The face of a cardboard corgi robot is a flat piece that children look at and touch, indoors; one is needed a year. All positions are from the tip of the chin. Two LEDs with 5 mm bodies shine through it, 76 mm apart and 116 mm up. Behind it are glued the right-angled top corner of the torso, whose point is 45 mm up, and a frame that must stay hidden, except for its servo mounts. The frame's bar spans 94 mm either side of the centre at 121 mm up, and its 20 mm wide mast ends at 176 mm. Two ear servos share the face's plane. Their axes are 88 mm either side and 158 mm up, and their bodies, 12.2 mm wide, slope down and outward at 47.3 degrees and must stay clear.

The outline has to cover the frame's bar and mast yet leave room for the servos. I draw a square chin that widens to 230 mm at 115 mm height, then temples that slope in to a flat top, 110 mm wide at 180 mm. The top hides the mast by 4 mm.

The temples run parallel to the servos. Each axis lies 9.3 mm outside its edge and half a servo is 6.1 mm, which leaves 3.2 mm of air.

Laser-cut 2 mm card suits a flat single piece and gives the eye holes directly. They are 5.3 mm, so the LEDs push in from behind and their flanges stop at the back. The outer corners have a 1 mm radius because hands meet them. Only the front is painted, which leaves bare card behind for the glue.

CAD program (build123d, mm):

```python
"""Head."""

from build123d import *

BOARD = 2  # painted card of the figure and its frames
TIP_R = 1  # blunts the corners that a hand meets
DIAGONAL = 230  # torso is a square that stands on a corner; the head is as wide, with a square chin and a flat top
CHIN_Z = 208
HEAD_HEIGHT, HEAD_TOP = 180, 110
EYE_X, EYE_Z, EYE_HOLE = 38, 324, 5.3


def mirrored(half):
    """An outline that is symmetric about x = 0, from its right half."""
    return [*half, *[(-x, y) for x, y in reversed(half) if x]]


with BuildPart() as head:
    with BuildSketch() as outline:
        Polygon(*mirrored([(0, 0), (DIAGONAL / 2, DIAGONAL / 2), (HEAD_TOP / 2, HEAD_HEIGHT)]), align=None)
        fillet(outline.vertices(), TIP_R)
    extrude(amount=BOARD)
    with Locations((-EYE_X, EYE_Z - CHIN_Z), (EYE_X, EYE_Z - CHIN_Z)):
        Hole(EYE_HOLE / 2)

result = head.part
```
